A robot joint's round housing ends in a sloping rim, and a thin cover closes it. Between them goes a light-coloured band that marks the joint and lines the cover up.

From the joint's axis:
- Housing: 118 mm outside, 109 mm inside; its rim is tilted 25° from square.
- Cover: 118 mm outside, 113 mm inside; its rim has the same tilt and stands 8 mm further back along the axis.
- The band is bonded to the cover and comes off with it. It carries no load.
- Nothing may reach inside the 109 mm bore, where the electronics are fitted.
- Small steps between painted neighbours should not show.
- 150 a year.

Both faces are cut at 25°, so the band is an oblique slice of tube. On a lathe that would need an angled fixture for every cut. Printed from PA12 powder, it needs no tool and takes paint.

It fills the 8 mm between the rims and keeps the 109 mm bore open. Outside it measures 118.6 mm and so stands 0.3 mm proud all round. A deliberate small step hides the mismatch of a casting and a print better than a flush joint would.

A lip reaches a further 1.5 mm back into the cover. Its 112.4 mm outside leaves 0.3 mm all round in the 113 mm bore. The lip centres the band for bonding and keeps adhesive off the visible edge.

The model, in CadQuery:

```python
"""Large trim ring."""

import math
import cadquery as cq

CAP_SLOPE, CAP_WALL = 25, 2.5
CAST_WALL = 4.5

r = 59
front = 67
rear = 70
seam = 31.5
trim = 8
inner_r = r - CAST_WALL


def slant(beyond=0):
    """The plane of a joint's sloping rear rim, looking to the output."""
    slope = math.radians(CAP_SLOPE)
    return cq.Plane(origin=(0, 0, -seam - beyond), xDir=(0, 1, 0), normal=(math.sin(slope), 0, math.cos(slope)))


def disc(radius, depth):
    """A round slice from the sloping rim down to depth below it, measured along z."""
    slab = cq.Workplane(slant(depth)).rect(4 * r, 4 * r).extrude(depth * math.cos(math.radians(CAP_SLOPE)))
    return cq.Workplane("XY", origin=(0, 0, -2 * rear)).circle(radius).extrude(2 * rear + front).intersect(slab)


lip = disc(r - CAP_WALL - 0.3, trim + 1.5)
bore = cq.Workplane("XY", origin=(0, 0, -2 * rear)).circle(inner_r).extrude(2 * rear + front)

result = disc(r + 0.3, trim).union(lip).cut(bore)
```
